We need the pin that joins a hydraulic cylinder to its lug on a tracked rescue machine. The cylinder slides a crawler in or out, a few times a shift, so the joint hardly turns.

The cylinder ends in a fork 50 mm wide over its ears, with a 20 mm slot. The lug in the slot is 19 mm thick. Ears and lug are bored 25 H7, without bushes, and the pin stands upright.

The cylinder has a 50 mm bore and runs at 200 bar, so it pushes with up to 39 kN. The place is muddy and shakes hard. The pin must not work its way out, yet a fitter must be able to draw it on site without a press. Eight a year.

The pin is loaded in double shear: 39 kN over two sections of 489 mm² is 40 MPa. Bending matters more. Half the load acts about 12.8 mm from the lug's centre of pressure, which gives 250 N m and 164 MPa. 42CrMo4 carries that easily.

It is ground to 24.96 mm, a sliding fit in the 25 H7 bores, so it comes out by hand. It is turned with 0.3 mm left on the diameter, induction-hardened where it bears and only then ground, because steel runs on steel here. A relief 2 mm wide under the head lets the grinding wheel run out.

A 31 mm head, 5 mm thick, stops it on one side. On the other a standard circlip groove, 23.9 mm in diameter, starts 50.5 mm from the head and leaves 0.5 mm of end play over the fork. Another 4 mm of pin behind the groove backs the clip, and a 1 mm chamfer leads the pin in.

CAD program (FreeCAD, mm):

```python
"""Fork pin."""

import FreeCAD as App
import Part
from FreeCAD import Vector

PIN_PLAY = 0.04
END_PLAY = 0.5
PIN_HEAD, PIN_TAIL, RELIEF = 5, 4, 2
FORK_PIN = 25
EYE_WIDE = 50


def lathe(*profile):
    """Revolves a profile of (radius, z) about z."""
    points = [Vector(x, 0, z) for x, z in profile]
    face = Part.Face(Part.makePolygon(points + points[:1]))
    return face.revolve(Vector(0, 0, 0), Vector(0, 0, 1), 360)


d = FORK_PIN
grip = EYE_WIDE

groove, slot = 23.9 / 2, 1.3  # DIN 471
r, near, head = (d - PIN_PLAY) / 2, -grip - END_PLAY, d / 2 + 3
end = near - slot - PIN_TAIL
pin = lathe((0, end), (r - 1, end), (r, end + 1), (r, near - slot), (groove, near - slot), (groove, near), (r, near),
            (r, -RELIEF), (r - 0.3, -RELIEF), (r - 0.3, 0), (head, 0), (head, PIN_HEAD - 1), (head - 1, PIN_HEAD), (0, PIN_HEAD))

result = pin
Part.show(result)
```
